A robot's lower body is a large, thin ABS skirt. Its long flanks need steadying above the drive wheels, one point on each side, so that a visitor's knee does not press them in.

Datum: the screw point on the flank's outer face.
- Flank: 3 mm thick, almost upright. One 4.8 mm tapping screw comes in from outside.
- Frame post: its rear face is 132 mm ahead of the datum. Two 6.6 mm holes for M6 lie 88 mm inboard, 13 mm above and below datum height.
- Tyre: its top is 36 mm below the datum, directly inboard of the flank, and must stay clear.
- Load: 50 N inward at the screw.
- The skirt's height varies by about 2 mm from one to the next.
- Indoors; four a year.

Post and flank face different ways and lie 88 mm apart sideways, so a strip with two bends joins them directly. I cut it from 3 mm 5052 sheet, which takes an inside radius of one thickness.

One flange lies on the back of the post, the other on the inside of the flank, and a slanting leg runs between them. The strip is 50 mm wide, so its lower edge stays 11 mm above the tyre.

The weak section runs through the two post holes, which are 11 mm high and leave 28 mm of the width. 50 N × 130 mm = 6,500 N mm on a section modulus of 28 × 3²/6 = 42 mm³ gives 155 MPa, below the sheet's yield of about 190 MPa.

That sum takes the strip as free at the flank, where it would also give about 8 mm, too much for a stay. The screw ties it to the flank, though, which hardly stretches along its length, so the slanting leg, 28° off the flank, works as a strut. It carries 50 N / sin 28° = 107 N, and the flank takes 50 N / tan 28° = 94 N lengthways. What is left is 0.2 mm of bending and, if the screw slips 0.35 mm in the flank's 5.5 mm hole, 0.35 mm / tan 28° = 0.7 mm: about 1 mm inward. The screw must therefore be kept tight.

The post holes are upright slots, 7 mm wide with 4 mm of length to spare, which take up the skirt's height. The flank's screw cuts its thread in a 3.8 mm hole. The part is symmetrical about its middle height, so the same piece turned over fits the other side.

CAD program (FreeCAD, mm):

```python
"""Skirt stay. From the back of a rear post, over the wheel, to the flank; the flank's screw is at the origin."""

import FreeCAD as App
import Part
from FreeCAD import Vector

HEM_Z = 30
WAIST_Z = 600
SHELL = 3
HEM_SIDE = (298, -317, HEM_Z)
WAIST_SIDE = (287, -312, WAIST_Z)
STAY_Y, STAY_Z = 400, 236
TUBE = 30
PLATE = 3  # bent aluminium sheet and the deck
RAIL_X = 206
POST_Y = (-130, 250)
POST_T = 3
POST_OUT = RAIL_X + TUBE / 2 + POST_T
POST_FACE = (POST_Y[0] - POST_OUT + RAIL_X, POST_Y[1] + POST_OUT - RAIL_X)
STAY_W, STAY_BOLT_Z = 50, (STAY_Z - 13, STAY_Z + 13)
PILOT = {2.9: 2.3, 3.5: 2.8, 4.8: 3.8}


def bent_sheet(line, t, width):
    """Sheet bent along a centre line, with an inside radius of one thickness."""
    points = [Vector(*p) for p in line]
    ways = [(b - a).normalize() for a, b in zip(points, points[1:])]
    left, right, radii = [], [], []
    for point, before, after in zip(points, [ways[0], *ways], [*ways, ways[-1]]):
        mitre = Vector(0, 0, 1).cross(before + after) * (t / 2 / (1 + before.dot(after)))
        left.append(point + mitre)
        right.append(point - mitre)
        if turn := round(before.cross(after).z, 6):
            radii += [(left[-1], t if turn > 0 else 2 * t), (right[-1], 2 * t if turn > 0 else t)]
    outline = Part.makePolygon([*right, *left[::-1], right[0]])
    outline.translate(Vector(0, 0, -width / 2))
    sheet = Part.Face(outline).extrude(Vector(0, 0, width))
    for corner, radius in radii:
        edge = min(sheet.Edges, key=lambda e: e.CenterOfMass.distanceToPoint(corner))
        sheet = sheet.makeFillet(radius, [edge])
    return sheet


def slot(centre, spacing, d, depth):
    """A slot upright along z, cut from its centre along y."""
    r, h = d / 2, spacing / 2
    a, b = centre + Vector(-r, 0, -h), centre + Vector(-r, 0, h)
    c, e = centre + Vector(r, 0, h), centre + Vector(r, 0, -h)
    wire = Part.Wire([
        Part.makeLine(a, b),
        Part.Arc(b, centre + Vector(0, 0, h + r), c).toShape(),
        Part.makeLine(c, e),
        Part.Arc(e, centre + Vector(0, 0, -h - r), a).toShape(),
    ])
    return Part.Face(wire).extrude(Vector(0, depth, 0))


def skirt_x(z):
    return HEM_SIDE[0] + (WAIST_SIDE[0] - HEM_SIDE[0]) * (z - HEM_Z) / (WAIST_Z - HEM_Z)


RAIL_D = 7

flank, post, bolt = -SHELL - PLATE / 2, POST_FACE[1] + PLATE / 2 - STAY_Y, RAIL_X - skirt_x(STAY_Z)
stay = bent_sheet([(bolt - 14, post), (bolt + 24, post), (flank, -18), (flank, 16)], PLATE, STAY_W)
for z in STAY_BOLT_Z:
    stay = stay.cut(slot(Vector(bolt, post - PLATE, z - STAY_Z), 4, RAIL_D, 2 * PLATE))
stay = stay.cut(Part.makeCylinder(PILOT[4.8] / 2, 8, Vector(-8, 0, 0), Vector(1, 0, 0)))

result = stay
Part.show(result)
```
